- Holds a battery box of about 50 g on a pocket edge, or on a belt 35 mm wide and 3.5 mm thick.
- Mounts on the box's flat back, 26 mm wide and 100 mm long. One 2.2 mm screw sits on the centreline, 9 mm from one end.
- Round the screw is a recess 14.4 mm wide, 13.4 mm long and 0.6 mm deep, which can stop the clip from turning.
- Pinches with at least 3 N when empty, and keeps doing so after repeated use on a belt.
- Slides on with one hand and does not catch cloth.
- Stands at most 7 mm off the box's back.
- Sweat and damp clothing.
- 100,000 a year.

A long thin arm gives a soft, lasting pinch, so the clip is one strip of spring steel, 14 x 0.6 mm, nickel-plated against sweat. Its root fills the recess, and one screw holds it.

A 60 degree step lifts the arm to leave a 4 mm throat, full height for 39 mm, so the belt fits with room to spare. The arm then dips to touch the box and flares out again as a lead-in.

About 56 mm from screw to pinch gives 3 x 205,000 x 0.252 / 56³ = 0.88 N/mm. Formed 6 degrees further closed than it sits, the arm is sprung about 5.1 mm and pinches with 4.5 N. A 3.5 mm belt passing the pinch raises that to 7.6 N, or about 620 MPa beside the screw hole, which hardened spring steel bears.

Bends have a 2.4 mm inside radius, four thicknesses. The corners are rounded to spare cloth.

CAD program (CadQuery, mm):

```python
"""Pocket clip, drawn as it sits on the box; as formed, its arm is closed 6 degrees further.

The origin is the middle of the box's back. The screw lies toward +Y, and the arm stands off the box toward -Z.
"""

from math import cos, radians, tan
import cadquery as cq

SCREW_BORE = 2.5
CLIP_SCREW_Y = 41
CLIP_W, CLIP_T, CLIP_R, CLIP_GAP, CLIP_ROOT = 14, 0.6, 2.4, 4, 6.5  # spring steel, for belts to 4 x 38
CLIP_STEP_Y = 36
CLIP_STEP = 60
CLIP_PINCH_Y = -15
CLIP_RAMP = 35


def clip_line():
    """The middle of the clip's strip: root, step, arm, pinch and flared tip."""
    radius, drop, arm = CLIP_R + CLIP_T / 2, CLIP_GAP + CLIP_T, -CLIP_GAP - CLIP_T / 2
    pinch = radius / cos(radians(CLIP_RAMP)) - radius - CLIP_T / 2
    ramp = (pinch - arm) / tan(radians(CLIP_RAMP))
    points = [
        (CLIP_SCREW_Y + CLIP_ROOT, CLIP_T / 2),
        (CLIP_STEP_Y, CLIP_T / 2),
        (CLIP_STEP_Y - drop / tan(radians(CLIP_STEP)), arm),
        (CLIP_PINCH_Y + ramp, arm),
        (CLIP_PINCH_Y, pinch),
        (CLIP_PINCH_Y - ramp, arm),
    ]
    return cq.Wire.makePolygon([cq.Vector(0, y, z) for y, z in points]).fillet(radius)


def make_clip():
    root = cq.Plane(origin=(0, CLIP_SCREW_Y + CLIP_ROOT, CLIP_T / 2), xDir=(1, 0, 0), normal=(0, -1, 0))
    screw_hole = cq.Workplane("XY", origin=(0, CLIP_SCREW_Y, 0)).circle(SCREW_BORE / 2).extrude(CLIP_T)
    return (
        cq.Workplane(root)
        .rect(CLIP_W, CLIP_T)
        .sweep(cq.Workplane(obj=clip_line()))
        .faces("<Y or >Y")
        .edges("not |X")
        .fillet(CLIP_R)
        .cut(screw_hole)
    )


result = make_clip()
```
